Please design the roof of a toy bulldozer's cab. Measure x rearwards from the front axle, y from the middle plane and z from the floor, in mm.

The cab's crown is flat at z = 144 from x = 76 to 137, with corners rounded 7 in front and 12 behind, and about 26 to each side of the middle. It falls outward by 0.6 degrees. Its front slants down and forward, its back down and slightly rearward. Two 2.6 x 8 thread-forming screws come up from inside at x = 92 and 121, both at y = -13, with their heads bearing at z = 141.3.

The roof should show two work lamps at the front and a ribbed tread. Nothing may stand above z = 175. The toy, under 0.8 kg, may land on it from 900 mm. We need 100,000 a year.

The roof must sit firmly on two screws that lie to one side, look detailed and take a fall. I mould it in ABS as a shell with 1.6 mm sides, open below. Its top is 1.5 mm thick under the tread, 2.4 beside it and up to 3.6 at the front bar, where it may sink a little. Tread and trim lie in the direction of draw, so it needs no slides.

Along the sides, the skirt's lower edge follows the crown with a gap of about 0.4: 0.15 at the middle plane, and 0.25 by which the crown has fallen 24 mm further out. The screws also draw the bosses' level ends flat onto the sloping crown, which tilts the roof by up to 0.6 degrees and lifts its far side, 37 mm from them, by another 0.4. Pressed there, the roof gives by up to 0.8 before its skirt bears, so as drawn it doesn't sit firmly. The bosses' ends must follow the crown's slope, and two more bosses, cored alike but without screws, must stand on the crown at y = 13. Behind the cab it hangs down to z = 138.4, and in front nearly as far, so that the joint doesn't show from there. The lamps reach forward to x = 66.6, and their undersides slant back to the skirt.

Two 5.7 mm bosses come down to the crown. Their pilots are 2.15 mm wide and 6 deep: the screws reach 5.4 mm in and end 0.6 short of the bottom. Their points take 2.1 of that, so the full thread grips over 3.3 mm; at 20 MPa in shear, the ABS round it bears some 500 N per screw. About 1.2 mm of skin stays above, so no hole shows. The tread is a recess 0.9 deep with eleven low ribs.

The model, in FreeCAD:

```python
"""Roof."""

import math
import FreeCAD as App
import Part
from FreeCAD import Vector

WALL = 1.6
DRAFT = 1.0
DEEP_DRAFT = 0.6
SCREW_L = 8
PILOT = 2.15
BOSS = 5.5
SIDES = (-1, 1)
CAB_X = (66.8, 140.2)
CAB_TOP = 144
CAB_SIDE = [(CAB_X[0], 45), (CAB_X[1], 45), (CAB_X[1], 100, 100), (137.4, CAB_TOP, 12), (75.8, CAB_TOP, 7), (CAB_X[0], 93, 60)]
ROOF_SCREWS, ROOF_SEAT = ((92, -13), (121, -13)), 141.3
ROOF_X, ROOF_Y, ROOF_Z, LAMP_X, LAMP_Y = (72, 150), 25.7, (138.4, 152), (66.6, 89), (13, 28.6)


def rect(u0, u1, v0, v1, radius=0):
    return [(u0, v0, radius), (u1, v0, radius), (u1, v1, radius), (u0, v1, radius)]


def outline(corners, inset=0, narrowing=0):
    """The wire through the counterclockwise corners, moved inward by inset and then by the narrowing of a draft."""
    points = [Vector(corner[0], corner[1], 0) for corner in corners]
    pieces = []
    for k, point in enumerate(points):
        come = (point - points[k - 1]).normalize()
        go = (points[(k + 1) % len(points)] - point).normalize()
        bend = math.atan2(come.cross(go).z, come.dot(go))
        corner = point + Vector(-come.y - go.y, come.x + go.x, 0) * ((inset + narrowing) / (1 + come.dot(go)))
        radius = corners[k][2] if len(corners[k]) > 2 else 0
        if radius:
            radius = max(radius - inset, 0.6 if inset > 0.5 else 0.2) - narrowing
            reach = radius * math.tan(bend / 2)
            crown = corner + (go - come).normalize() * (radius * (1 / math.cos(bend / 2) - 1))
            pieces.append((corner - come * reach, crown, corner + go * reach))
        else:
            pieces.append((corner, None, corner))
    return joined(pieces)


def joined(pieces):
    """The wire of arcs (start, crown, end) and sharp corners, joined by straight lines."""
    edges = []
    for (start, crown, end), following in zip(pieces, pieces[1:] + pieces[:1]):
        if crown is not None:
            edges.append(Part.Arc(start, crown, end).toShape())
        edges.append(Part.LineSegment(end, following[0]).toShape())
    return Part.Wire(edges)


def prism(sketch, start, end, draft=0, inset=0, edge=0):
    """A sketch in (x, y) drawn along z from start to end, narrowing by draft; edge rounds its upper end."""
    base = outline(sketch, inset)
    base.translate(Vector(0, 0, start))
    if draft:
        far = outline(sketch, inset, abs(end - start) * math.tan(math.radians(draft)))
        far.translate(Vector(0, 0, end))
        solid = Part.makeLoft([base, far], True, True)
    else:
        solid = Part.Face(base).extrude(Vector(0, 0, end - start))
    if edge:
        solid = solid.makeFillet(edge, [e for e in solid.Edges if e.CenterOfMass.z > end - 0.01])
    return solid


def side_prism(sketch, start, end, inset=0):
    """A sketch in (x, z) drawn along y from start to end."""
    face = Part.Face(outline(sketch, inset))
    face.rotate(Vector(0, 0, 0), Vector(1, 0, 0), 90)
    face.translate(Vector(0, start, 0))
    return face.extrude(Vector(0, end - start, 0))


def rod(at, d, start, end, draft):
    """A round boss or hole of diameter d at start, narrowing by draft toward end."""
    length = abs(end - start)
    return Part.makeCone(d / 2, d / 2 - length * math.tan(math.radians(draft)), length,
                         Vector(at[0], at[1], start), Vector(0, 0, math.copysign(1, end - start)))


def pilot(at, mouth, end):
    """The cored hole in which a screw forms its thread."""
    return rod(at, PILOT, mouth, end, DEEP_DRAFT)


def roof_skin(inset):
    low, high = ROOF_Z
    solids = [prism(rect(*ROOF_X, -ROOF_Y, ROOF_Y, 1.2), low - 2 * inset, high - 1.5 * inset, DRAFT, inset, 0 if inset else 0.8)]
    for s in SIDES:
        lamp = rect(ROOF_X[0] + 1.2 if inset else LAMP_X[0], LAMP_X[1], *sorted((s * LAMP_Y[0], s * LAMP_Y[1])), 1.2)
        solids.append(prism(lamp, low - 2 * inset, high + 1 - 1.5 * inset, DRAFT, inset, 0 if inset else 0.8))
    return solids


def under_roof():
    """The cab's crown, which the roof's skirt follows, and the slant under the lamps."""
    return [side_prism(CAB_SIDE, -40, 40, inset=-0.15),
            side_prism([(LAMP_X[0], 149.6), (74.2, ROOF_Z[0]), (74.2, 130), (60, 130), (60, 149.6)], -40, 40)]


def lamp_recesses():
    return [prism(rect(LAMP_X[0] + 1.6, ROOF_X[0] + 0.3, *sorted((s * (LAMP_Y[0] + 1.7), s * (LAMP_Y[1] - 1.7)))), 136, ROOF_Z[1] - 0.8, DEEP_DRAFT) for s in SIDES]


top = ROOF_Z[1]
skin = roof_skin(0)
roof = skin[0].fuse(skin[1:]).removeSplitter()
roof = roof.cut(prism([(76, -11.5), (91, -11.5), (91, -19), (139, -19), (139, -14), (145, -14), (145, 14), (139, 14), (139, 19), (91, 19), (91, 11.5), (76, 11.5)], top + 2, top - 0.9))
roof = roof.fuse([prism(rect(76 if abs(y) < 11 else 91, 145 if abs(y) < 13 else 139, y - 0.6, y + 0.6), top - 1, top - 0.5) for y in range(-15, 16, 3)]).removeSplitter()
# bars along the front and the back
roof = roof.fuse([
    prism(rect(72.8, 76.2, -11.5, 11.5, 0.6), top - 1, top + 1.2, DRAFT, edge=0.5),
    prism(rect(145.6, 147, -8, 8, 0.4), top - 0.5, top + 0.6),
]).removeSplitter()
for s in SIDES:
    across = lambda a, b: sorted((s * a, s * b))
    bars = [prism(rect(x0, x1, *across(21, 24), 0.5), top - 0.5, top + 0.7) for x0, x1 in ((90, 93.5), (97, 112), (117, 132))]
    bars.append(prism(rect(139.6, 147.6, *across(15.5, 24), 0.6), top - 0.5, top + 1))
    roof = roof.fuse(bars).removeSplitter()
    roof = roof.cut([
        prism(rect(141.4, 145.8, *across(17.3, 22.2), 0.4), top + 2, top),
        prism(rect(71, LAMP_X[1] - 2.4, *across(LAMP_Y[0] + 2.4, LAMP_Y[1] - 2.6), 0.6), top + 2, top + 0.2),
    ])
roof = roof.cut(roof_skin(WALL) + lamp_recesses() + under_roof()).removeSplitter()
bosses = [rod(at, BOSS + 0.2, top - 2, CAB_TOP - 0.1, DRAFT) for at in ROOF_SCREWS]
rear_lamps = [prism(rect(ROOF_X[1] - 1.5, ROOF_X[1] - 0.1, *sorted((s * 11, s * 20))), ROOF_Z[0], ROOF_Z[0] - 2.5, DRAFT) for s in SIDES]
roof = roof.fuse(bosses + rear_lamps).removeSplitter()
roof = roof.cut([pilot(at, CAB_TOP - 0.1, ROOF_SEAT + SCREW_L + 0.6) for at in ROOF_SCREWS]).removeSplitter()

result = roof
Part.show(result)
```
